A spring-loaded crank throws a switch shaft over by hitting a part fixed on that shaft. Design the part that is hit. The shaft end is a 25 mm journal with four flats, 21 mm across. The crank turns on the same axis and carries a hardened 16 mm pin at 60 mm radius. It must run free for 110° and then carry the shaft with it, in either direction. At rest, the pin stands 55° from the normal of one flat. The pin arrives with up to 8 J and then drives with about 42 N m, rising to about 60 N m on the way. Between the shaft's bearing and the crank there is 11.5 mm of axial room, of which an indicator plate takes 2 mm. A nut on the frame comes within 82 mm of the axis. The seat of the crank's spring reaches 10 mm into that room from the crank's side, and comes within 74.7 mm of the axis when the shaft overruns 7° into its buffers. Output is 600 a year.

The free run and the two-way drive come from one curved slot. I make a flat disc with a 16.2 mm wide slot at 60 mm radius, whose end centres lie 110° apart, centred on one flat. Each end of the slot is a striking face that fits the pin.

Repeated blows would dent mild steel, so the disc is 42CrMo4 plate, bought quenched and tempered. The outline is cut by laser. The slot and the square bore are then milled in one holding, which sets the angle between them and keeps the laser's heat-affected edge off the working faces.

It is 8 mm thick, which fits the room with 1.5 mm to spare. The diameter is 146 mm, so the rim, at 73 mm, clears the nut by 9 mm and the spring seat by 1.7 mm at full overrun. A 156 mm disc would clear the nut too, but would foul the seat by about 3 mm. The smaller disc leaves about 5 mm of metal outside the slot, which is enough, as the pin's blow goes into the metal beyond the slot's end. The bore is 21.05 mm across its flats, so there is little play for the blows to work on. Its corners have a radius of 3.2 mm, which a 6 mm cutter can mill. If they followed the shaft's 25 mm arcs instead, they would meet the flats sharply, and the cutter would leave about 0.12 mm there in the way of the shaft's edges. With the radius, each flat of the bore is straight for 14.65 mm, and the shaft's flats are only 13.6 mm wide, so the flats alone locate the disc.

The model, in CadQuery:

```python
"""Drive disc. Sits on the shaft's square; the crank pin strikes the ends of its slot."""

import math

import cadquery as cq

RUNNING = 0.1
PIN_PLAY = 0.2
SHAFT_SWING = 70
CRANK_R = 60
CRANK_SWING = 180
CHARGE = CRANK_SWING - SHAFT_SWING  # the crank's free run, in degrees
DRIVE_PIN = 16
DISC_T = 8


def polar(radius, angle):
    return radius * math.cos(math.radians(angle)), radius * math.sin(math.radians(angle))


def arc_slot(radius, start, sweep, width):
    inner, outer = radius - width / 2, radius + width / 2
    middle, end = start + sweep / 2, start + sweep
    return (
        cq.Workplane("XY")
        .moveTo(*polar(outer, start))
        .threePointArc(polar(outer, middle), polar(outer, end))
        .tangentArcPoint(polar(inner, end), relative=False)
        .threePointArc(polar(inner, middle), polar(inner, start))
        .tangentArcPoint(polar(outer, start), relative=False)
        .close()
    )


DISC_FLATS = 21
BORE_CORNER = 3.2  # for a 6 mm cutter; clears the edges of the shaft's flats


def drive_disc_blank():
    diameter, width, corner = 146, 140, 15  # the rim clears the spring's seat at full overrun
    return (
        cq.Workplane("XY")
        .circle(diameter / 2)
        .extrude(DISC_T)
        .intersect(cq.Workplane("XY").rect(2 * diameter, width).extrude(DISC_T))
        .edges("|Z and (<Y or >Y)")
        .fillet(corner)
    )


slot = arc_slot(CRANK_R, -CHARGE / 2, CHARGE, DRIVE_PIN + PIN_PLAY).extrude(DISC_T)
square = (
    cq.Workplane("XY")
    .rect(DISC_FLATS + RUNNING / 2, DISC_FLATS + RUNNING / 2)
    .extrude(DISC_T)
    .edges("|Z")
    .fillet(BORE_CORNER)
)

result = drive_disc_blank().cut(slot).cut(square)
```
